A cable harness runs along the outside of a robot's lower arm, and needs a cover that also holds it.

Datum: the arm's flat outer face, its centre line, and the shoulder axis, from which lengths are measured. The arm is 122 mm wide. Its face is flat from 237 to 658 mm, but for a draft of 1.3 degrees to either side of the centre line. Beyond, it falls away, by 18 mm at 165 and 19 mm at 718. Four M5 threads lie at 260 and 650 mm, 32 mm either side of the centre line, in seats 2 mm below the face's level on that line.

The bundle is 19 mm across. It arrives in a free loop at about 165 mm and leaves in another at about 720. Both loops flex with every move, and neither may tug at the cables in between.

As the arm swings, it passes a fixed beam 50 mm out from the face. Keep at least 15 mm from it, screw heads included. Spatter and dust fall on the arm. The harness must come off together with its cover, for replacement. Quantity: 400 a year.

The harness should leave with its cover, so the ties belong on the cover and not on the arm. A channel of DC01 sheet, 1.5 mm thick, does this with two bends. It is laser cut and powder-coated. A plastic trunking would suffer from spatter.

The channel is 86 mm wide and 553 long, from 165 to 718 mm. Its outside lies 24.5 mm from the arm's face, which leaves 23 mm inside for the 19 mm bundle. With a 1.2 mm washer and a 5 mm screw head the assembly stands 30.7 mm out, 19 mm short of the beam. Along the flat the flanges stop 3 mm off the face, so they don't rub on the paint. At the ends, where the face falls away, this gap opens to about 22 mm. The flanges reach 21 mm in from the web, so the 19 mm bundle still lies between them there.

Five pairs of slots, 3 x 6 mm, each leave a 34 mm bridge for a cable tie. Three pairs sit near the shoulder's end, at 196, 230 and 318 mm, and two near the elbow's, at 610 and 690. The pull of each loop therefore ends at its own ties.

The four screw holes match the arm's threads. Spacers under them carry the clamping force, so the thin web isn't bent.

The loops would chafe on the cut ends of the web. A rubber edge trim, 76 mm long, is therefore pushed onto each end before the harness is tied in. Its lip is 1.5 mm thick and leaves 19.5 mm of the flanges' depth for the 19 mm bundle.

The part in build123d (millimetres):

```python
"""Harness duct, in the arm's frame: Z runs along the arm from the shoulder axis, and X across it from the centre line.

The arm's outer face lies at Y = -246 and looks toward -Y.
"""

import math
from functools import cache
from typing import NamedTuple
from build123d import *

PITCH = {3: 0.5, 4: 0.7, 5: 0.8, 6: 1.0, 8: 1.25, 10: 1.5, 12: 1.75}
CLEAR = {3: 3.4, 4: 4.5, 5: 5.5, 6: 6.6, 8: 9, 10: 11, 12: 13.5}
SINK = {3: 6.5, 4: 8, 5: 10, 6: 11, 8: 15, 10: 18, 12: 20}
CAP = {3: (5.5, 2.5), 4: (7, 3), 5: (8.5, 4), 6: (10, 5), 8: (13, 6), 10: (16, 8), 12: (18, 10)}  # ISO 4762 head and key; class 12.9 throughout
POINT = math.tan(math.radians(20))
WAYS = {"+X": (1, 0, 0), "-X": (-1, 0, 0), "+Y": (0, 1, 0), "-Y": (0, -1, 0), "+Z": (0, 0, 1), "-Z": (0, 0, -1)}


def facing(way, x=0, y=0, z=0):
    """The plane through a point that looks that way; its first axis is X, or Y where it looks along X."""
    return Plane((x, y, z), x_dir=(0, 1, 0) if way[1] == "X" else (1, 0, 0), z_dir=WAYS[way])


def polar(r, angle):
    return r * math.cos(math.radians(angle)), r * math.sin(math.radians(angle))


def circle_of(count, diameter, start=0):
    return tuple(polar(diameter / 2, start + 360 * k / count) for k in range(count))


def corners_of(w, h, r=None, x=0, y=0):
    return tuple((x + i * w / 2, y + j * h / 2) + (() if r is None else (r,)) for i, j in ((1, 1), (-1, 1), (-1, -1), (1, -1)))


def rounded_path(corners, inset=0.0):
    """Corners (u, v, radius) as (start, middle, end) of each corner's arc, counter-clockwise, moved in by inset."""
    points = [Vector(c[0], c[1]) for c in corners]
    if sum(a.cross(b).Z for a, b in zip(points, points[1:] + points[:1])) < 0:
        return rounded_path(corners[::-1], inset)
    path = []
    for k, corner in enumerate(corners):
        into, out = (points[k] - points[k - 1]).normalized(), (points[(k + 1) % len(points)] - points[k]).normalized()
        turn = math.atan2(into.cross(out).Z, into.dot(out))
        inward = (Vector(-into.Y, into.X) + Vector(-out.Y, out.X)).normalized()
        at = points[k] + inward * (inset / math.cos(turn / 2))
        r = max(corner[2] - math.copysign(1, turn) * inset, 0.5) if len(corner) > 2 and corner[2] else 0
        reach = r * abs(math.tan(turn / 2))
        path.append((at - into * reach, at + inward * math.copysign(r / math.cos(turn / 2) - r, turn), at + out * reach))
    return path


def outline(corners, inset=0.0):
    path = rounded_path(corners, inset)
    edges = []
    for (a, m, b), (c, _, _) in zip(path, path[1:] + path[:1]):
        edges += [Edge.make_three_point_arc(a, m, b)] if (a - b).length > 1e-6 else []
        edges += [Edge.make_line(b, c)] if (b - c).length > 1e-6 else []
    return Face(Wire(edges))


def prism(corners, start, end, plane=Plane.XY, inset=0.0, mode=Mode.ADD):
    return extrude(plane.offset(start) * outline(corners, inset), end - start, dir=plane.z_dir, mode=mode)


def turned(profile, plane=Plane.XY, mode=Mode.ADD):
    """Revolves a profile of (diameter, height, radius) about the plane's normal."""
    section = Plane(plane.origin, x_dir=plane.x_dir, z_dir=-plane.y_dir) * outline([(d / 2, *rest) for d, *rest in profile])
    return revolve(section, Axis(plane.origin, plane.z_dir), mode=mode)


class Holes(NamedTuple):
    """Like holes that run into a piece from a plane, against its normal."""
    plane: Plane
    spots: tuple
    d: float
    depth: float
    kind: str = "drill"  # or flat, ream, tap
    through: bool = False
    sink: tuple = ()  # diameter and depth of a counterbore; a depth of 0 is a countersink
    pitch: float = 0
    point: float = POINT

    @property
    def core(self):
        """Diameter and full depth of the drilled hole."""
        if self.kind == "tap":
            return round((self.d - self.pitch) * 20) / 20, self.depth + (0 if self.through else 3 * self.pitch)
        return (round((self.d - 0.2) * 20) / 20, self.depth + (0 if self.through else 2)) if self.kind == "ream" else (self.d, self.depth)

    def profile(self):
        core, deep = self.core
        mouth = [(self.d, 0)]
        if self.sink:
            wide, low = self.sink
            mouth = [(wide, 0), (wide, -low), (self.d, -low)] if low else [(wide, 0), (self.d, (self.d - wide) / 2)]
        step = [(core, -self.depth), (core, -deep)] if deep > self.depth else []
        return [(0, 0), *mouth, (self.d, -self.depth), *step, (0, -deep - (0 if self.through or self.kind == "flat" else core / 2 * self.point))]

    def reversed(self):
        """The same through holes, as met from their other end."""
        far = self.plane.offset(-self.depth)
        return self._replace(plane=Plane(far.origin, x_dir=far.x_dir, z_dir=-far.z_dir), spots=tuple((u, -v) for u, v in self.spots), sink=())

    def threads(self):
        ends = lambda u, v, h: [round(c, 3) for c in self.plane.from_local_coords((u, v, h))]
        return [{"male": False, "d": self.d, "pitch": self.pitch, "from": ends(u, v, 0), "to": ends(u, v, -self.depth)} for u, v in self.spots]


def drill(*groups):
    for holes in groups:
        cutter = turned(holes.profile(), mode=Mode.PRIVATE)
        add([holes.plane.location * Pos(u, v) * cutter for u, v in holes.spots], mode=Mode.SUBTRACT)


class Screws(NamedTuple):
    """A set of screws. The face is that of the tapped piece and looks at the heads, which seat grip above it."""
    face: Plane
    spots: tuple
    size: int
    length: float
    grip: float
    standard: str = "ISO4762"

    def tapped(self, through=0):
        pitch = PITCH[self.size]
        return Holes(self.face, self.spots, self.size, through or math.ceil(self.length - self.grip + 2 * pitch), "tap", bool(through), pitch=pitch)

    def passing(self, top=None, bottom=0):
        """The clearance holes in a piece that lies between these heights over the face, sunk down to the heads."""
        top = self.grip if top is None else top
        sink = (2.24 * self.size + 0.2, 0) if self.standard == "ISO10642" and top == self.grip else (SINK[self.size], top - self.grip) if top > self.grip else ()
        return Holes(self.face.offset(top), self.spots, CLEAR[self.size], top - bottom, through=True, sink=sink)

    def fitted(self, frame):
        seat = self.face.offset(self.grip - (0.1 if self.standard == "ISO10642" else 0)).location
        return [frame * seat * Pos(u, v) * make_screw(self.standard, self.size, self.length) for u, v in self.spots]

    @property
    def name(self):
        return f"{self.standard} M{self.size}x{self.length}"


def hexagon(flats):
    return circle_of(6, flats / math.cos(math.radians(30)))


@cache
def make_screw(standard, d, length):
    head, key = CAP[d]
    tip = min(0.12 * d, 0.6)
    shank = [(0, -length), (d - 2 * tip, -length), (d, tip - length)]
    top, key, crown = {"ISO4762": (d, key, [(d, 0), (head, 0), (head, 0.9 * d), (0.9 * head, d)]),
                       "ISO7380": (0.55 * d, 0.6 * d, [(d, 0), (1.9 * d, 0), (1.9 * d, 0.08 * d), (1.5 * d, 0.4 * d, 0.6 * d), (0.8 * d, 0.55 * d)]),
                       "ISO10642": (0, 0.6 * d, [(d, -0.62 * d), (2.24 * d, 0)])}[standard]
    with BuildPart() as part:
        turned([*shank, *crown, (0, top)])
        prism(hexagon(key), top - 0.4 * d, top, mode=Mode.SUBTRACT)
    return part.part


class Fold(NamedTuple):
    """A strip whose underside follows a path in a plane, with the metal on its left, between two heights."""
    plane: Plane
    path: tuple
    thick: float
    start: float
    end: float

    def legs(self):
        points = [Vector(*p) for p in self.path]
        return [(a, (b - a).normalized(), (b - a).length) for a, b in zip(points, points[1:])]

    def turns(self):
        return [math.atan2(a[1].cross(b[1]).Z, a[1].dot(b[1])) for a, b in zip(self.legs(), self.legs()[1:])]

    def section(self):
        left = [Vector(-way.Y, way.X) for _, way, _ in self.legs()]
        turns, t = [0, *self.turns(), 0], self.thick
        shifts = [(a + b).normalized() * (t / math.cos(turn / 2)) for a, b, turn in zip(left[:1] + left, left + left[-1:], turns)]
        under = [(*p, turn and (2 * t if turn > 0 else t)) for p, turn in zip(self.path, turns)]
        over = [(p[0] + s.X, p[1] + s.Y, turn and (t if turn > 0 else 2 * t)) for p, s, turn in zip(self.path, shifts, turns)]
        return (*under, *over[::-1])


def folded(fold):
    prism(fold.section(), fold.start, fold.end, fold.plane)


ARM_OUTER = -246
DUCT_TOP, DUCT_HALF, DUCT_FROM, DUCT_TO, DUCT_THICK, DUCT_SPACER = -270.5, 43, 165, 718, 1.5, (10, 5.3, 25)
DUCT_SEAT = DUCT_TOP + DUCT_THICK + DUCT_SPACER[2]
DUCT_WASHER = (10, 5.3, 1.2)  # serrated, to bond the duct to the arm
DUCT_SCREWS = Screws(facing("-Y", y=DUCT_SEAT), corners_of(64, 390, y=455), 5, 35, DUCT_SEAT - DUCT_TOP + DUCT_WASHER[2])
DUCT = Fold(Plane.XY, ((-DUCT_HALF, ARM_OUTER - 2), (-DUCT_HALF, DUCT_TOP), (DUCT_HALF, DUCT_TOP), (DUCT_HALF, ARM_OUTER - 2)), DUCT_THICK, DUCT_FROM, DUCT_TO)
DUCT_TIES, TIE_BRIDGE, TIE_SLOT = (196, 230, 318, 610, 690), 34, (3, 6)
DUCT_SLOTS = tuple(corners_of(*TIE_SLOT, 0.5, k * (TIE_BRIDGE + TIE_SLOT[0]) / 2, z) for z in DUCT_TIES for k in (1, -1))
DUCT_HOLES = DUCT_SCREWS.passing(DUCT_SEAT - DUCT_TOP, DUCT_SPACER[2])

with BuildPart() as part:
    folded(DUCT)
    drill(DUCT_HOLES)
    for cut in DUCT_SLOTS:
        prism(cut, -DUCT_THICK, 0, DUCT_HOLES.plane, mode=Mode.SUBTRACT)

result = part.part
```
